This is the fitting that carries one disposable tip in a 96-channel pipetting head. Channels stand 9 mm apart, and each fitting must be replaceable on its own.

Datum: underside of the cylinder block, on the channel's axis; depths run downward.

- Block: 5 mm bore, 6.5 mm up. At its mouth is a recess 6.6 mm wide and 1.2 mm high with an O-ring 4.8 x 1.
- Holding plate: depth 0 to 5, hole 6 mm, with a recess 7.7 mm wide and 1 mm deep in its top.
- Piston: 3 mm, comes down to depth 11.6.
- Stripper: 5 mm thick, hole 6.1 mm. It rests at depth 5 to 10, moves 15 mm down and must find its way back.
- Tip: standard cone, 4.75 mm at depth 25.5, widening upward by 0.07 mm per mm over 10 mm. The tip's 5.35 mm mouth may stand 0.7 mm off centre.

Seating pushes up with 10 N. Ethanol wiping; 28,800 a year.

Everything here is round about one axis, so the nozzle is turned from 303 stainless bar, which cuts freely and withstands ethanol.

A flange 7.5 mm wide and 1 mm thick fits the plate's recess. Seating pushes it against the block; removal pulls it against the plate. The 4.97 mm shank squeezes the O-ring by 18%.

The 3.3 mm bore clears the piston and ends at depth 12.5, 0.9 mm below its lowest point. From there a 1.6 mm airway keeps metal around the narrower lower end.

Below the standard cone, a nose tapers to 3 mm over 1.5 mm. It enters a tip up to (5.35 - 3) / 2 = 1.17 mm off centre.

Above the cone is a 4.5 mm neck, then a 1 mm long cone up to the 5.8 mm body. The returning stripper can be 0.3 mm off centre there, and that cone leads it back onto the body.

The model, in build123d:

```python
"""Nozzle. z = 0 is the underside of the plate that holds its flange against the block."""

from build123d import *

HEAD_Z = 241
NOZZLE_PLATE_T = 5
NOZZLE_D, NOZZLE_L, NECK_D, NECK_L = 5.8, 20.5, 4.5, 1.5
SHOULDER_L = 1  # a cone over the neck leads the returning stripper back onto the nozzle
NOZZLE_FLANGE_D, NOZZLE_FLANGE_T, SHANK_D, SHANK_L, SHANK_PLAY = 7.5, 1, 5, 6, 0.03
BLOCK_Z = HEAD_Z + NOZZLE_PLATE_T
NOZZLE_TOP = BLOCK_Z + SHANK_L - HEAD_Z
CONE_D = 4.75
CONE_L = 10
TAPER = 0.07
NOSE_D, NOSE_L = 3, 1.5  # it finds a tip that is 1.1 off centre
CYLINDER_D, CYLINDER_IN_NOZZLE, AIRWAY_D = 3.3, 18.5, 1.6


def turned(*profile):
    with BuildSketch(Plane.XZ) as half:
        Polygon(*profile, align=None)
    revolve(half.sketch, Axis.Z)


shank, neck, floor, seat = (SHANK_D - SHANK_PLAY) / 2, CONE_L - NOZZLE_L, NOZZLE_TOP - CYLINDER_IN_NOZZLE, NOZZLE_PLATE_T
with BuildPart() as nozzle:
    turned((AIRWAY_D / 2, -NOZZLE_L - NOSE_L), (NOSE_D / 2, -NOZZLE_L - NOSE_L), (CONE_D / 2, -NOZZLE_L), ((CONE_D + TAPER * CONE_L) / 2, neck),
           (NECK_D / 2, neck), (NECK_D / 2, neck + NECK_L), (NOZZLE_D / 2, neck + NECK_L + SHOULDER_L), (NOZZLE_D / 2, seat - NOZZLE_FLANGE_T),
           (NOZZLE_FLANGE_D / 2, seat - NOZZLE_FLANGE_T), (NOZZLE_FLANGE_D / 2, seat), (shank, seat), (shank, NOZZLE_TOP - 0.6),
           (shank - 0.2, NOZZLE_TOP), (CYLINDER_D / 2, NOZZLE_TOP), (CYLINDER_D / 2, floor), (AIRWAY_D / 2, floor - 0.3))

result = nozzle.part
```
